Halfway along each outer wing panel, at x 650 from the centre line, a rib holds the skins to shape and carries one of the elevon's hinges. The wing section there is NACA 0021 from z 425 to z 47, under skins 1.0 thick; y is measured from the chord plane, back negative.

Through it along x pass a 25 mm carbon tube at y 0, z 270, a 7 mm cable conduit at y 0, z 248, and the 2.5 mm hinge wire at y -20, z 177. Two webs 1.5 thick cross it: one at z 353, swept by 15.3°, and one at z 211, square. A strip 5 thick backs the leading edge. The elevon starts at z 181.5 and swings ±30°, loading this hinge with about 12 N. The wing must flood and drain freely. 80 a year.

A flat plate does all of this, so I rout it from 1.5 mm phenolic laminate, which is stiff and needs no tool. The outline lies 1.12 mm inside the surface: skin plus bond line.

Both webs enter half slots from the belly side, which lock rib and web together. The square one is 1.7 mm wide. The swept one needs 1.5/cos 15.3° + 1.5 × tan 15.3° = 2.0 mm, so it gets 2.2.

The rib stops at z 204 to free the elevon, and only a tongue runs on to the hinge. It is 17 mm wide at its root; 12 N at 27 mm gives 324 N mm, or 4.5 MPa. At the wire, 2.7 mm of plate surrounds a 2.6 mm hole.

Three windows save mass and let water through, with an 8 mm rim at their corners. The tube's hole is 25.2 mm, the conduit's 7.2 mm.

The model, in build123d:

```python
"""Middle rib, drawn about x = 0; in the wing its mid-plane stands at x 650, and at x -650 on the left. y and z are the wing's."""

import math
from functools import cache
from build123d import *

BACK, BELLY = -1, 1
GLUE = 0.12  # bond line
REACH = 200  # length of a cut that goes right through
TIP_X = 908
LE_ROOT, LE_TIP = 643, 338
TE_ROOT, TE_TIP = 51, 45
THICKNESS, CREST = 0.21, 0.3
TE_LAND = 1  # keeps the skins apart: the wing floods and drains along its trailing edge
SKIN = 1.0
LINING = SKIN + GLUE
POD_HEIGHT = {BACK: 70, BELLY: 60}
POD_CHIN = {BACK: 0, BELLY: 7}
POD_FULLNESS = {BACK: -0.07, BELLY: 0.15}
POD_FROM, POD_FULL = 430, 610
POD_ROWS = [
    (0, 807, 0, 770, 0, 0, 1),
    (34, 807, 27, 770, 12, 0, 1),
    (64, 807, 50, 770, 23, 0, 1),
    (85, 802, 63, 768, 32, 0, 1),
    (98, 787, 70, 760, 40, 0, 1),
    (102, 762, 73, 742, 47, 0, 1),
    (107, 728, 75, 710, 54, 0.1, 1),
    (118, 690, 78, 664, 61, 0.3, 1),
    (138, 651, 83, 612, 69, 0.5, 1),
    (166, 615, 93, 562, 81, 0.55, 0.9),
    (196, 589, 113, 516, 102, 0.45, 0.7),
    (224, 573, 148, 474, 140, 0.25, 0.45),
    (250, 561, 197, 438, 193, 0.05, 0.2),
    (274, 551, 251, 411, 250, 0, 0.05),
]
BLEND_X = (300, 340)
NOSE_SEAM = 764  # the cap is a sintered piece of its own
HULL_Z = 446
REAR_HATCH = (284, 361)
MID_TAB_HALF = 81
FRAME_LAP = 7
COAMING = 12
PLATE = 1.5
BAY = (91, 818)
TIP_RIB_W = 13
RIB_X = {"Inner": BAY[0] - PLATE / 2, "Root": 300, "Servo": 474, "Middle": 650, "Outer": BAY[1] + PLATE / 2, "End": TIP_X - TIP_RIB_W - 1 - PLATE / 2}
RIB_RIM, RIB_END_Z, RIB_TAIL_Z = 8, 204, 72
MAIN_SPAR_CHORD = 0.19
REAR_SPAR_Z = 211
TUBE_D = 25
TUBE_Z = 270
KEEL_END_Z, KEEL_GATE = 734, (-19, 529, 40, 42)  # y, z and size of the opening for the battery's plug and the nose cables
STRINGER_T, STRINGER_W = 5, 5
CONDUIT_D = 7
TIP_CABLE = (0, 248)
HINGE_Y, HINGE_Z, HINGE_D = -20, 177, 2.5
TONGUES = ("Root", "Servo", "Middle")
SERVO_Z = 324
COVER = (84, 57)
COVER_Z = 329.5
COVER_FRAME_DEPTH = 6
SOCKET_NOTCH = (54, 46)
SOCKET_LAP = 12
HULL_D = 90


def leading(x):
    return LE_ROOT + (LE_TIP - LE_ROOT) * abs(x) / TIP_X


def trailing(x):
    return TE_ROOT + (TE_TIP - TE_ROOT) * abs(x) / TIP_X


def chord_point(x, share):
    return leading(x) - share * (leading(x) - trailing(x))


def crown(x, z, side=BACK):
    """Height over the chord plane behind the crest; ahead of it, the level to which the flank climbs."""
    x = abs(x) if abs(x) > 90 else 45 + x * x / 180
    chord = leading(x) - trailing(x)
    u = max((leading(x) - z) / chord, CREST)
    height = 5 * THICKNESS * chord * (0.2969 * u ** 0.5 - 0.126 * u - 0.3516 * u ** 2 + 0.2843 * u ** 3 - 0.1015 * u ** 4)
    height += TE_LAND * ((u - CREST) / (1 - CREST)) ** 2
    pod = ease((z - POD_FROM) / (POD_FULL - POD_FROM)) * ease((BLEND_X[0] - x) / 200)
    return height + pod * (POD_HEIGHT[side] - height) - POD_CHIN[side] * max((z - POD_FULL) / (NOSE_SEAM - POD_FULL), 0) ** 2


def ease(t):
    t = min(max(t, 0), 1)
    return t * t * (3 - 2 * t)


def flank(u, crease=0, power=0.5):
    """Share of the crown's height, from the outline (u = 0) to the shoulder (u = 1)."""
    corner = [math.log(1 + math.exp(v / 0.06)) for v in (1 - u, 1)]
    return max(1 - (1 - crease) * max(1 - u, 0) ** 2.33 - crease * corner[0] / corner[1], 0) ** power if u else 0


def height(x, z):
    """Half the thickness of the plain wing."""
    return crown(x, z) * flank((leading(x) - z) / (leading(x) - chord_point(x, CREST)))


def row_points(row, side):
    x0, z0, x1, z1, x2, crease, blunt = row
    plan = [(x0 + (x1 - x0) * u, z0 + (z1 - z0) * u, u) for u in (0, 0.012, 0.05, 0.12, 0.22, 0.35, 0.5, 0.66, 0.83, 1)]
    width, run, count = math.hypot(x1 - x0, z1 - z0), z1 - trailing(x2), 10
    start = 0.16 * width * count / run
    for t in (k / count for k in range(1, count + 1)):
        aft = run * (start * t + (1 - start) * t * t * (0.25 + 1.75 * t - t * t))
        plan.append((x2 + (x1 - x2) * math.exp(-aft / 32) * (1 - t), z1 - aft, 1 + aft / width))
    return [Vector(x, side * crown(x, z, side) * flank(u, crease, 0.5 + blunt * POD_FULLNESS[side]), z) for x, z, u in plan]


def plain_row(x):
    return x, leading(x), x, chord_point(x, CREST), x, 0, 0


def flipped(points):
    return [Vector(-p.X, p.Y, p.Z) for p in points]


def sunk(before, here, after, side, depth, in_plane=False):
    """The row of points here, moved depth under the surface."""
    out = []
    for j, p in enumerate(here):
        across = (after[j] - p).normalized() + (p - before[j]).normalized()
        steps = [b - a for a, b in zip(here[j - 1:j + 1], here[j:j + 2])] if j else [Vector(0, side, 0)]
        normal = across.cross(sum((s / s.length ** 2 for s in steps), Vector())).normalized() * side
        q = p - (Vector(0, normal.Y, normal.Z) / (1 - normal.X ** 2) if in_plane else normal) * depth
        out.append(Vector(q.X, side * max(side * q.Y, 0.2) if j else 0, q.Z if j < len(here) - 1 else p.Z))
    return out


def aerofoil(x, side, depth):
    here, after = (row_points(plain_row(v), side) for v in (x, x + 1))
    return sunk([p * 2 - q for p, q in zip(here, after)], here, after, side, depth, in_plane=True)


@cache
def centre_rows(side, depth):
    rows = [row_points(r, side) for r in (*POD_ROWS, plain_row(BLEND_X[0]))]
    rows = [sunk(*three, side, depth) for three in zip([flipped(rows[1]), *rows], rows, rows[1:])]
    rows += [aerofoil(x, side, depth) for x in BLEND_X]
    return [flipped(r) for r in rows[:0:-1]] + rows


def curve(points):
    ends = [Vector(0, points[1].Y, 0), points[-1] * 1.5 - points[-2] * 2 + points[-3] * 0.5]
    return Edge.make_spline(points, ends, parameters=list(range(len(points))), scale=False)


def section(one, other):
    """A closed section between two rows of points."""
    nose = [Edge.make_line(other[0], one[0])] if (one[0] - other[0]).length > 0.5 else []
    other = other if nose else [one[0], *other[1:]]
    return Wire([curve(one), Edge.make_line(one[-1], other[-1]), curve(other), *nose])


@cache
def centre_layer(side, outer, inner):
    return Solid.make_loft([section(a, b) for a, b in zip(centre_rows(side, outer), centre_rows(side, inner))])


def wing_section(x, depth):
    return section(aerofoil(x, BACK, depth), aerofoil(x, BELLY, depth))


def wing_layer(side, outer, inner):
    return Solid.make_loft([section(aerofoil(x, side, outer), aerofoil(x, side, inner)) for x in (BLEND_X[1], TIP_X)], ruled=True)


@cache
def seat(x, z, side=BACK):
    """The plane that touches the outside of the skin over (x, z)."""
    skin = centre_layer(side, 0, SKIN) if abs(x) < BLEND_X[1] else wing_layer(side, 0, SKIN)
    point, normal = skin.find_intersection_points(Axis((abs(x), side * REACH, z), (0, -side, 0)))[0]
    return Plane((x, point.Y, z), z_dir=(math.copysign(1, x) * normal.X, normal.Y, normal.Z))


def main_spar_z(x):
    return chord_point(x, MAIN_SPAR_CHORD)


REAR_SPAR_RIBS = list(RIB_X.values())[:-1]
MAIN_SPAR_RIBS = REAR_SPAR_RIBS[1:]


def rib_window(x, z0, z1):
    with BuildSketch() as window:
        h0, h1 = ((height(x, z) if z < HULL_Z or x > BAY[0] else seat(x, z, BELLY).origin.Y - 4) - LINING - RIB_RIM for z in (z0, z1))
        Polygon((-h0, z0), (h0, z0), (h1, z1), (-h1, z1), align=None)
        fillet(window.vertices(), 6)
    return window.sketch


name = "Middle"
windows = [(219, 238), (291, 344), (362, 402)]
holes = [(TIP_CABLE, CONDUIT_D + 0.2)]

x, tongue = RIB_X[name] + PLATE / 2, name in TONGUES
with BuildPart() as part:
    with BuildSketch(Plane.YZ):
        if name == "Inner":
            stations = [RIB_TAIL_Z + (KEEL_END_Z - RIB_TAIL_Z) * k / 30 for k in range(31)]
            with BuildLine():
                sides = [Spline([(p.origin.Y - LINING / p.z_dir.Y, p.origin.Z) for p in (seat(x, z, s) for z in stations)]) for s in (BACK, BELLY)]
                Line(sides[0] @ 0, sides[1] @ 0)
                Line(sides[0] @ 1, sides[1] @ 1)
            make_face()
            for z0, z1, depth in ((REAR_HATCH[0], REAR_HATCH[1], 5), (HULL_Z - MID_TAB_HALF, HULL_Z + MID_TAB_HALF, COAMING + 1.5)):  # clears the hatch frame
                z0, z1 = z0 - FRAME_LAP - 2, z1 + FRAME_LAP + 2
                Polygon((-REACH, z0), *((seat(x, z).origin.Y + depth, z) for z in (z0, z1)), (-REACH, z1), align=None, mode=Mode.SUBTRACT)
            with Locations((-REACH / 2, HULL_Z)):
                SlotCenterToCenter(REACH, HULL_D + 2, mode=Mode.SUBTRACT)
            with Locations(KEEL_GATE[:2]):
                RectangleRounded(*KEEL_GATE[2:], 10, mode=Mode.SUBTRACT)
        else:
            add(Plane.YZ.offset(x).to_local_coords(Face(wing_section(x, LINING))))
            Rectangle(REACH, 2 * (RIB_END_Z if tongue else RIB_TAIL_Z), mode=Mode.SUBTRACT)
            with Locations((0, leading(x))):
                RectangleRounded(STRINGER_T + 0.4, 2 * STRINGER_W + 7, 1, mode=Mode.SUBTRACT)
        if RIB_X[name] in MAIN_SPAR_RIBS:
            with Locations((REACH / 2 - 1.2, main_spar_z(RIB_X[name]))):
                SlotOverall(REACH, PLATE + 0.7, mode=Mode.SUBTRACT)
        if tongue:
            Polygon((HINGE_Y - 4, HINGE_Z), (HINGE_Y + 4, HINGE_Z), (HINGE_Y + 10, RIB_END_Z), (HINGE_Y - 7, RIB_END_Z), align=None)
            with Locations((HINGE_Y, HINGE_Z)):
                Circle(4)
        if RIB_X[name] in REAR_SPAR_RIBS:
            with Locations((REACH / 2 - 1, REAR_SPAR_Z)):
                SlotOverall(REACH, PLATE + 0.2, mode=Mode.SUBTRACT)
        for at, d in (((0, TUBE_Z), TUBE_D + 0.2), ((HINGE_Y, HINGE_Z), HINGE_D + 0.1), *holes):
            with Locations(at):
                Circle(d / 2, mode=Mode.SUBTRACT)
        add([rib_window(x, *span) for span in windows], mode=Mode.SUBTRACT)
        if name == "Servo":
            with Locations((0, leading(x))):  # ends behind the boom socket
                Rectangle(REACH, SOCKET_NOTCH[1] + 2 * SOCKET_LAP + 8, mode=Mode.SUBTRACT)
            with Locations((-height(x, SERVO_Z), SERVO_Z)):  # room for the servo and its cable
                RectangleRounded(140, 30, 6, mode=Mode.SUBTRACT)
            with Locations((-height(x, COVER_Z), COVER_Z)):  # clears the cover frame
                RectangleRounded(2 * COVER_FRAME_DEPTH + 8, COVER[1] + 2 * FRAME_LAP + 2, 1, mode=Mode.SUBTRACT)
    extrude(amount=PLATE / 2, both=True)

result = part.part
```
